Design the elbow link of a 7 kg robot arm, 1,500 a year. Zero is the elbow axis at mid-width; x is forward, y left, z up.

- Left: the gear's turning face at y = 37, with a Ø58 spigot and eight M8 threads on a 42 circle. Its fixed Ø86 body starts at y = 40 and runs in a Ø98 x 6 seal.
- Right: a 60 x 78 x 10 bearing, inner end at y = -48, outer ring pressed. A 16 mm harness enters through its hollow pivot and leaves forward. For mastering, a Ø6 gauge pin comes through the lower arm into this side at x = 0, z = -58, with the forearm square to the lower arm.
- Front: the forearm's face at x = 113, centred on z = 20. From there, M6 threads at y ±11, z ±39; Ø6 dowels at (-34, 44) and (30, -44); a cable stay on M4 at y = 35 and 46.
- Rear: a cover on a plane 55 mm back, facing 18° upward, with M3 at ±50 by 32 and -24.

It swings in a 124 mm gap; stay within 95 mm behind the axis. Peak torque is 200 N m.

The link has to be a hollow drum that turns into a flange, with the harness bending through a right angle inside. That suits a sand casting in A356 round one core, with 5 mm walls, milled on four sides.

It is 120 mm wide, which leaves 2 mm on each side in the gap. The gear bolts to a web from y = 28 to 37. At peak torque each M8 carries 200 / 0.021 / 8 = 1.2 kN across the joint, which friction holds. Their heads are reached from the right, through the 73 mm bore behind the bearing, before the pivot goes in.

The front flange is 10 mm thick, with a 56 mm hole for the harness. Its four M6 bolts stand 78 mm apart in height, so 200 N m pulls each with 200 / (2 x 0.078) = 1.3 kN. The rear opening under the cover lets a hand in to lay and tie the cables.

The part in FreeCAD (millimetres):

```python
"""Elbow."""

import math

import FreeCAD as App
import Part
from FreeCAD import Vector

ELBOW_OFFSET = 20
ZERO_PIN, ZERO_AT = 6, ((0, -58),)
DRAFT = 1.3
PRESS = 0.02
LEAD = 0.5
PITCH = {2: 0.4, 3: 0.5, 4: 0.7, 5: 0.8, 6: 1, 8: 1.25, 10: 1.5, 12: 1.75}
CLEAR = {2: 2.4, 3: 3.4, 4: 4.5, 5: 5.5, 6: 6.6, 8: 9, 10: 11, 12: 13.5}
CENTRE = ((0, 0),)

R3_BODY, R3_LONG, R3_BOSS, R3_PROUD = 86, 32, 58, 3
R3_TAPS, R3_TAP_CIRCLE, R3_TAP = 8, 42, 8
SEAL_OUTSIDE, SEAL_WIDTH = 98, 6
BEARING_OUTSIDE = 78
J3_SEAT_Y = 72
SEAM_X = 113
FOREARM_HALF = 60
ELBOW_ROWS = ((0, -72, 80, FOREARM_HALF, 6, 0.5), (25, -68, 80, FOREARM_HALF, 7, 0.5), (55, -53, 80, FOREARM_HALF, 10, 1),
              (85, -42, 79.5, FOREARM_HALF, 13, 2.5), (115.5, -39, 79, FOREARM_HALF, 15, 3))
FOREARM_WALL = 5
ELBOW_WEB_Y, ELBOW_BEARING_Y, ELBOW_FRONT, ELBOW_PASSAGE = 28, -48, 103, 56
TUBE_BOLTS, TUBE_PINS = ((-11, -39), (-11, 39), (11, -39), (11, 39)), ((-34, 44), (30, -44))
ELBOW_STAY_SCREWS = ((35, 0), (46, 0))
COVER_LEVEL, COVER_TILT, COVER_SIZE = -55, 18, 3
COVER_SCREWS = ((50, 32), (50, -24), (-50, 32), (-50, -24))
J3_OUT_Y = J3_SEAT_Y - R3_LONG - R3_PROUD
J4_LINE = (0, ELBOW_OFFSET)
WAY = {"+X": Vector(1, 0, 0), "-X": Vector(-1, 0, 0), "+Y": Vector(0, 1, 0), "-Y": Vector(0, -1, 0)}
POINT = 0.182  # height of a 140 degree drill point, in diameters


def ring(count, circle):
    return [(circle / 2 * math.cos(2 * math.pi * k / count), circle / 2 * math.sin(2 * math.pi * k / count)) for k in range(count)]


def about(points, middle):
    return [(u + middle[0], v + middle[1]) for u, v in points]


def on(way, level, point=(0, 0)):
    """A place across an axis at a level, with its z along the way. The point is (y, z) or (x, z)."""
    u, v = point
    z = WAY[way]
    if way[1] == "X":
        at, x = Vector(level, u, v), Vector(0, 1, 0)
    else:
        at, x = Vector(u, level, v), Vector(1, 0, 0)
    return App.Placement(at, App.Rotation(x, z.cross(x), z, "ZXY"))


def tilted(shape):
    return shape.rotated(Vector(0, 0, 0), Vector(0, 1, 0), COVER_TILT)


def boss(diameter, way, start, end, point=(0, 0), taper=0):
    """A round boss from one level to another."""
    height = abs(end - start)
    if taper:
        shape = Part.makeCone(diameter / 2, diameter / 2 - height * math.tan(math.radians(taper)), height)
    else:
        shape = Part.makeCylinder(diameter / 2, height)
    shape.Placement = on(way, start, point)
    return shape


def turned(profile):
    """Revolves a profile of (diameter, z) about z."""
    points = [Vector(d / 2, 0, z) for k, (d, z) in enumerate(profile) if (d, z) != profile[k - 1]]
    face = Part.Face(Part.makePolygon(points + points[:1]))
    return face.revolve(Vector(0, 0, 0), Vector(0, 0, 1), 360)


def placed(tool, way, level, points, tilt=0):
    turn = App.Placement(Vector(0, 0, 0), App.Rotation(Vector(0, 1, 0), tilt))
    return [tool.transformed((turn * on(way, level, p)).toMatrix()) for p in points]


def bore(way, level, depth, d, points=CENTRE, lead=0):
    tool = turned([(0, 0), (d + 2 * lead, 0), (d, -lead), (d, -depth), (0, -depth)])
    return placed(tool, way, level, points)


def hole(way, level, depth, d, drill, deep, points, tilt=0):
    """Holes with the drill that goes before a tap or reamer, and its full depth."""
    tool = turned([(0, 0.5), (d, 0.5), (d, -depth), (drill, -depth), (drill, -deep), (0, -deep - POINT * drill)])
    return placed(tool, way, level, points, tilt)


def drilled(way, level, depth, d, points):
    return hole(way, level, depth, d, d, depth, points)


def tapped(way, level, depth, d, points, tilt=0):
    pitch = PITCH[d]
    return hole(way, level, depth, d, round(d - pitch + 0.01, 1), depth + 2 * pitch, points, tilt)


def reamed(way, level, depth, d, points):
    return hole(way, level, depth, d, d - 0.2, depth + 1, points)


def eased(rows, count):
    """Rows at even steps, on curves through the given ones that level out at both ends."""
    rates = [[(v - u) / (b[0] - a[0]) for u, v in zip(a, b)] for a, b in zip(rows, rows[1:])]
    level = [1] + [0] * (len(rows[0]) - 1)
    slopes = [level, *([2 * p * q / (p + q) if p * q > 0 else 0 for p, q in zip(a, b)] for a, b in zip(rates, rates[1:])), level]
    for i in range(count + 1):
        s = rows[0][0] + (rows[-1][0] - rows[0][0]) * i / count
        k = max(j for j in range(len(rows) - 1) if rows[j][0] <= s)
        h = rows[k + 1][0] - rows[k][0]
        t = (s - rows[k][0]) / h
        yield [(1 + 2 * t) * (1 - t) ** 2 * a + t * (1 - t) ** 2 * h * p + t * t * (3 - 2 * t) * b + t * t * (t - 1) * h * q
               for a, b, p, q in zip(rows[k], rows[k + 1], slopes[k], slopes[k + 1])]


def half_section(s, middle, edge, half, corner, crown, full):
    """Half a link's section: a face drafted from the parting, two corners, and half of each crowned side."""
    sign, lean = (1 if edge > middle else -1), math.tan(math.radians(DRAFT))
    width = abs(edge - middle)
    a = Vector(width - lean * (half - crown - corner), half - crown - corner, 0)
    b = Vector(a.x - corner, half - crown, 0)
    fall = 2 * crown / b.x
    rise = corner * (1 - fall) / (1 - fall * lean)
    knee = (a + b) * (0.5 * (1 - full)) + (a + Vector(-lean * rise, rise, 0)) * full
    spans = [[Vector(width, 0, 0), a], [a, knee, b], [b, Vector(b.x / 2, half, 0), Vector(0, half, 0)]]
    back = [span[::-1] for span in spans[::-1]]
    edges = []
    for side, run in ((-sign, back), (sign, spans)):
        for span in run:
            curve = Part.BezierCurve()
            curve.setPoles([Vector(s, side * p.y, middle + sign * p.x) for p in span])
            edges.append(curve.toShape())
    return edges


def half_turn(steps):
    """The poles, multiplicities and knots of a cubic spline along half a unit circle, from +z through -x to -z."""
    step = math.pi / steps
    reach = 4 / 3 * math.tan(step / 4)
    knots = [step * k for k in range(steps + 1)]
    handles = [Vector(-math.sin(a) - t * math.cos(a), 0, math.cos(a) - t * math.sin(a)) for a in knots for t in (-reach, reach)]
    poles = [Vector(0, 0, 1)] + handles[1:-1] + [Vector(0, 0, -1)]
    return poles, [4] + [2] * (steps - 1) + [4], knots


def half_barrel(section, s, middle):
    """Half a turn of a section's upper half about its middle, as spline surfaces, closed by the whole section."""
    arc, mults, knots = half_turn(12)
    lower, upper = section
    faces = [Part.Face(Part.Wire(upper + lower))]
    for edge in upper:
        profile = edge.Curve.getPoles()
        count = len(profile)
        poles = [[Vector(s + q.x * (p.z - middle), p.y, middle + q.z * (p.z - middle)) for p in profile] for q in arc]
        surface = Part.BSplineSurface()
        surface.buildFromPolesMultsKnots(poles, mults, [count, count], knots, [0.0, 1.0], False, False, 3, count - 1)
        faces.append(surface.toShape())
    skin = Part.makeCompound(faces)
    skin.sewShape()
    barrel = Part.makeSolid(skin.Shells[0])
    if barrel.Volume < 0:
        barrel.reverse()
    return barrel


def elbow_skin(wall=0):
    """A link lofted through its rows, with a barrel at the first row. With a wall: the room inside it."""
    halves = [[half_section(s, (lo + hi) / 2, edge, half - wall, max(corner - 0.7 * wall, 2.5), crown, 0.5) for edge in (lo + wall, hi - wall)]
              for s, lo, hi, half, corner, crown in eased(ELBOW_ROWS, 20)]
    body = Part.makeLoft([Part.Wire(b + a) for a, b in halves], True, False, False, 8)
    s, lo, hi = ELBOW_ROWS[0][:3]
    return body.fuse(half_barrel(halves[0], s, (lo + hi) / 2))


def cover_lug(y, z):
    """The metal around a cover screw, out to the wall."""
    x, side = COVER_LEVEL + 12, math.copysign(1, y)
    arc = Part.Arc(Vector(x, y, z + 5), Vector(x, y - 5 * side, z), Vector(x, y, z - 5)).toShape()
    sides = Part.makePolygon([Vector(x, y, z - 5), Vector(x, y + 19 * side, z - 5), Vector(x, y + 19 * side, z + 5), Vector(x, y, z + 5)])
    return tilted(Part.Face(Part.Wire([arc] + sides.Edges)).extrude(Vector(-45, 0, 0)))


def elbow_core():
    opening = Part.makeBox(22, 106, 91.5, Vector(COVER_LEVEL + 3 - 22, -53, -42))
    opening = opening.makeFillet(4, [e for e in opening.Edges if e.BoundBox.XLength > 1])
    core = elbow_skin(FOREARM_WALL).fuse(tilted(opening))
    for metal in (
        boss(200, "+X", ELBOW_FRONT + 1, 130, J4_LINE),
        boss(96, "+X", ELBOW_FRONT - 2, 130, J4_LINE),
        boss(107, "-Y", FOREARM_HALF, ELBOW_WEB_Y + 3, taper=6),
        boss(60, "-Y", ELBOW_WEB_Y + 4, ELBOW_WEB_Y - 2),
        boss(92, "+Y", -FOREARM_HALF, ELBOW_BEARING_Y + 5, taper=3),
        *[cover_lug(y, z) for y, z in COVER_SCREWS],
    ):
        core = core.cut(metal)
    return core


flats = [
    Part.makeBox(12, 150, 150, Vector(SEAM_X, -75, -55)),  # tube face
    tilted(Part.makeBox(32, 160, 170, Vector(COVER_LEVEL - 32, -80, -80))),  # cover seat
]
bores = [
    *bore("+X", SEAM_X, 14, ELBOW_PASSAGE, (J4_LINE,), 1),  # cable passage
    *bore("+X", ELBOW_FRONT, 6, 98.5, (J4_LINE,)),  # bolt seat
    *bore("+Y", FOREARM_HALF + 1, SEAL_WIDTH + 2, SEAL_OUTSIDE, lead=2),  # seal seat
    *bore("+Y", FOREARM_HALF, FOREARM_HALF - J3_OUT_Y - 2, R3_BODY + 3),  # reducer well
    *bore("+Y", J3_OUT_Y + 2, 2, R3_BOSS, lead=LEAD),  # output pilot
    *bore("-Y", -FOREARM_HALF - 1, 2, BEARING_OUTSIDE + 8),  # bearing mouth
    *bore("-Y", 1 - FOREARM_HALF, FOREARM_HALF + ELBOW_BEARING_Y - 1, BEARING_OUTSIDE - PRESS, lead=LEAD),  # bearing seat
    *bore("-Y", ELBOW_BEARING_Y, 6, 73),  # bearing shoulder
    *bore("-Y", ELBOW_WEB_Y - 4, 4, 62),  # screw seat
]
holes = [
    *drilled("+X", SEAM_X, 11, CLEAR[6], about(TUBE_BOLTS, J4_LINE)),  # tube bolts
    *reamed("+X", SEAM_X, 6.5, 6, about(TUBE_PINS, J4_LINE)),  # tube pins
    *tapped("+X", SEAM_X, 11.5, 4, about(ELBOW_STAY_SCREWS, J4_LINE)),  # stay screws
    *drilled("+Y", J3_OUT_Y, 13, CLEAR[R3_TAP], ring(R3_TAPS, R3_TAP_CIRCLE)),  # J3 screws
    *reamed("-Y", -FOREARM_HALF, 6.5, ZERO_PIN, ZERO_AT),  # J3 zero pin
    *tapped("-X", COVER_LEVEL, COVER_SIZE + 5, COVER_SIZE, COVER_SCREWS, COVER_TILT),  # cover screws
]

part = elbow_skin().cut(elbow_core())
for tools in (flats, bores, holes):
    part = part.cut(tools)

result = part
Part.show(result)
```
